- Front end of a stepper motor: holds the front bearing, closes the stator and bolts the motor to a machine.
- Datum: flange face and shaft axis, rearward positive.
- Machine plate: 38.1 mm pilot bore; M4 screws with 7 mm heads come from behind, through four 5 mm holes on a 47.14 mm square.
- Stator: 56.4 mm square face at 11 mm, with a 35 H6 bore. The rotor runs in that bore from 12.5 mm on, with 0.075 mm of gap.
- Bearing: 24 mm outside, from −0.5 to 7.5 mm.
- Four M3 tie screws at (±25.3, ±15.7); heads 5.6 × 2.4 mm, below the flange face.
- Winding reaches forward to 4.6 mm, between 18.9 mm from the axis and an octagon 51 mm across flats.
- Bearing load: 102 N across, up to 75 N forward. Torque 2 N m.
- Dry workshop, 40 °C. 30,000 a year.

The air gap rules this part: the bearing has to sit true to the stator bore. I die-cast it in aluminium A380, which 30,000 a year justifies, and leave 0.4 mm on the faces to be turned. A 34.99 mm register enters the stator bore by 1 mm and is cut in one chucking with the 24 mm seat. The register is js6 and the seat H6, and the register's axis lies within a 0.025 mm zone about the seat's.

- **Lip:** a 22 mm opening stops the bearing. Its root is 0.8 mm thick, so 75 N gives 75 / (π × 24 × 0.8) = 1.2 MPa of shear.
- **Ears:** 5 mm thick. Behind them the corners are cut back to 18.5 mm from the axis, for the mounting screws' heads.
- **Tie screws:** pockets 2.8 mm deep keep the heads 0.4 mm under the flange.
- **Inside:** an octagonal room with 3° draft clears the winding. Six cored pockets lighten the hub and leave 1.3 mm behind the seat.
- **Pilot:** 38.1 +0/−0.05, 1.6 mm high, in a 0.4 mm deep relief.

CAD program (build123d, mm):

```python
"""Front bell."""

import functools
import math
from build123d import *

MOTOR_AF = 56.4
RELIEF_AT = 18.5  # walls of the corner reliefs, from the axis
RELIEF_R = 6
EDGE_R = 2.5
SCREW_X, SCREW_Y = 25.3, 15.7
BELL_L = 11
TIE_PLACES = [(sx * SCREW_X, sy * SCREW_Y) for sx in (1, -1) for sy in (1, -1)]
M3_CLEAR = 3.4
MOUNT_SQUARE, MOUNT_D = 47.14, 5
PILOT_D = 38.1
PILOT_H = 1.6
PILOT_CHAMFER = 0.5
EAR_T, EAR_R = 5, 3
RING_D, RING_DEEP = 47, 0.4  # relief round the pilot
MOUTH_D, LIP_D, LIP_LAND = 25.5, 22, 0.4
HEAD_POCKET_D, HEAD_POCKET_OPEN, HEAD_POCKET_DEEP = 6.6, 5, 2.8  # the heads stay 0.4 under the flange face
STOCK = 0.4  # left on the castings for turning
DRAFT_OUT, DRAFT_IN = 1.5, 3
BELL_ROOM_AF, BELL_ROOM_R = 52.6, 2  # the cast wall stands clear of the winding's corners
FLOOR_R, POCKET_R = 0.8, 0.5
FRONT_FLOOR_Z = 3.5
FRONT_POCKET_Z = 2
HUB_D, HUB_MOUTH_D = 35.8, 31.6
REGISTER_D, REGISTER_IN, REGISTER_CLEAR = 34.99, 1, 0.3
POCKETS, POCKET_ARC = 6, 40
LEAD_IN = 0.3
FRONT_BEARING_D = 24
FRONT_BEARING_W = 8
FRONT_BEARING_Z = -0.5
FRONT_BOSS_Z = FRONT_BEARING_Z + FRONT_BEARING_W + 0.5  # rear end of the bearing seat, 0.5 past the bearing
BOTTOM = (Align.CENTER, Align.CENTER, Align.MIN)
TOP = (Align.CENTER, Align.CENTER, Align.MAX)


def lean(height, degrees):
    return height * math.tan(math.radians(degrees))


def outline(across, z=0):
    """The square section with its four corner reliefs, which clear the mounting screws."""
    grown = (across - MOTOR_AF) / 2
    with BuildSketch(Plane.XY.offset(z)) as section:
        Rectangle(across, across)
        with GridLocations(2 * (RELIEF_AT + grown) + across, 2 * (RELIEF_AT + grown) + across, 2, 2):
            RectangleRounded(across, across, RELIEF_R - grown, mode=Mode.SUBTRACT)
        fillet([v for v in section.vertices() if max(abs(v.X), abs(v.Y)) > across / 2 - 0.01], EDGE_R + grown)
    return section.sketch


def octagon(across, radius=0, z=0):
    with BuildSketch(Plane.XY.offset(z)) as section:
        RegularPolygon(across / 2, 8, major_radius=False, rotation=22.5)
        if radius:
            fillet(section.vertices(), radius)
    return section.sketch


def half_section(*points):
    """A section to revolve about Z, from (diameter, z) corners."""
    with BuildSketch(Plane.XZ) as section:
        Polygon(*[(d / 2, z) for d, z in points], align=None)
    return section.sketch


def hub_pockets(z, seat_d):
    """Cored pockets between the bearing boss and the register ring; ribs stay between them."""
    inner, outer = seat_d / 2 + 1.6, HUB_MOUTH_D / 2 - 0.4
    with BuildSketch(Plane.XY.offset(z)) as pockets:
        for k in range(POCKETS):
            SlotArc(Edge.make_circle((inner + outer) / 2, start_angle=0, end_angle=POCKET_ARC), outer - inner, rotation=k * 360 / POCKETS)
    return pockets.sketch


def edges_at(part, z):
    return part.edges().filter_by(lambda edge: all(abs((edge @ t).Z - z) < 0.001 for t in (0, 0.5, 1)))


@functools.cache
def front_bell_casting():
    hub_z, boss_z = BELL_L + REGISTER_IN + STOCK, FRONT_BOSS_Z
    seat_d, web_z = FRONT_BEARING_D - 2 * STOCK, FRONT_BEARING_Z + STOCK
    with BuildPart() as bell:
        with BuildSketch(Plane.XY.offset(EAR_T)):
            RectangleRounded(MOTOR_AF, MOTOR_AF, EAR_R)
        extrude(amount=-(EAR_T + STOCK), taper=DRAFT_OUT)
        extrude(outline(MOTOR_AF, EAR_T), amount=BELL_L + STOCK - EAR_T, taper=DRAFT_OUT)
        extrude(octagon(BELL_ROOM_AF, BELL_ROOM_R, BELL_L + STOCK), amount=FRONT_FLOOR_Z - BELL_L - STOCK, taper=DRAFT_IN, mode=Mode.SUBTRACT)
        revolve(half_section((0, -STOCK), (RING_D + 0.2, -STOCK), (RING_D - 0.2, RING_DEEP), (0, RING_DEEP)), Axis.Z, mode=Mode.SUBTRACT)
        revolve(half_section((0, -PILOT_H), (PILOT_D + 2 * STOCK, -PILOT_H), (PILOT_D + 3 * STOCK, RING_DEEP), (0, RING_DEEP)), Axis.Z)
        revolve(half_section((0, FRONT_FLOOR_Z), (HUB_D + 2 * lean(hub_z - FRONT_FLOOR_Z, DRAFT_IN), FRONT_FLOOR_Z), (HUB_D, hub_z), (0, hub_z)), Axis.Z)
        revolve(half_section((0, web_z), (seat_d - 2 * lean(boss_z - web_z, 2), web_z), (seat_d, boss_z), (HUB_MOUTH_D - 0.4, boss_z), (HUB_MOUTH_D, hub_z), (0, hub_z)), Axis.Z, mode=Mode.SUBTRACT)
        extrude(hub_pockets(boss_z, FRONT_BEARING_D - 0.6), amount=FRONT_POCKET_Z - boss_z, dir=(0, 0, 1), taper=2, mode=Mode.SUBTRACT)
        fillet(edges_at(bell, FRONT_FLOOR_Z), FLOOR_R)
        fillet(edges_at(bell, FRONT_POCKET_Z), POCKET_R)
        with GridLocations(MOUNT_SQUARE, MOUNT_SQUARE, 2, 2), Locations((0, 0, EAR_T)):
            Cone(MOUNT_D / 2 + lean(EAR_T + STOCK, DRAFT_OUT), MOUNT_D / 2, EAR_T + STOCK, align=TOP, mode=Mode.SUBTRACT)
        with BuildSketch(Plane.XY.offset(-STOCK)):
            for x, y in TIE_PLACES:
                with Locations((x, y)):
                    Circle(HEAD_POCKET_D / 2)
                with Locations((x + math.copysign(HEAD_POCKET_D / 2, x), y)):
                    Rectangle(HEAD_POCKET_D, HEAD_POCKET_OPEN)
        extrude(amount=HEAD_POCKET_DEEP + STOCK, taper=DRAFT_IN, mode=Mode.SUBTRACT)
    return bell.part


register_z, boss_z = BELL_L + REGISTER_IN, FRONT_BOSS_Z
with BuildPart() as bell:
    add(front_bell_casting())
    # flange face and pilot
    revolve(half_section((PILOT_D - 2 * PILOT_CHAMFER, -PILOT_H), (PILOT_D, PILOT_CHAMFER - PILOT_H), (PILOT_D, RING_DEEP), (RING_D - 2, RING_DEEP), (RING_D - 2, 0),
                         (2 * MOTOR_AF, 0), (2 * MOTOR_AF, -PILOT_H)), Axis.Z, mode=Mode.SUBTRACT)
    # stack face and register
    revolve(half_section((HUB_MOUTH_D - 1, register_z), (REGISTER_D - 2 * LEAD_IN, register_z), (REGISTER_D, register_z - LEAD_IN), (REGISTER_D, BELL_L - REGISTER_CLEAR),
                         (HUB_D + 4, BELL_L - REGISTER_CLEAR), (HUB_D + 4, BELL_L), (2 * MOTOR_AF, BELL_L), (2 * MOTOR_AF, register_z + 1), (HUB_MOUTH_D - 1, register_z + 1)), Axis.Z, mode=Mode.SUBTRACT)
    # bearing seat, lip and mouth
    revolve(half_section((0, -PILOT_H), (MOUTH_D, -PILOT_H), (LIP_D, FRONT_BEARING_Z - LIP_LAND), (LIP_D, FRONT_BEARING_Z), (FRONT_BEARING_D, FRONT_BEARING_Z),
                         (FRONT_BEARING_D, boss_z - LEAD_IN), (FRONT_BEARING_D + 2 * LEAD_IN, boss_z), (0, boss_z)), Axis.Z, mode=Mode.SUBTRACT)
    with Locations(*TIE_PLACES):
        Cylinder(M3_CLEAR / 2, BELL_L, align=BOTTOM, mode=Mode.SUBTRACT)

result = bell.part
```
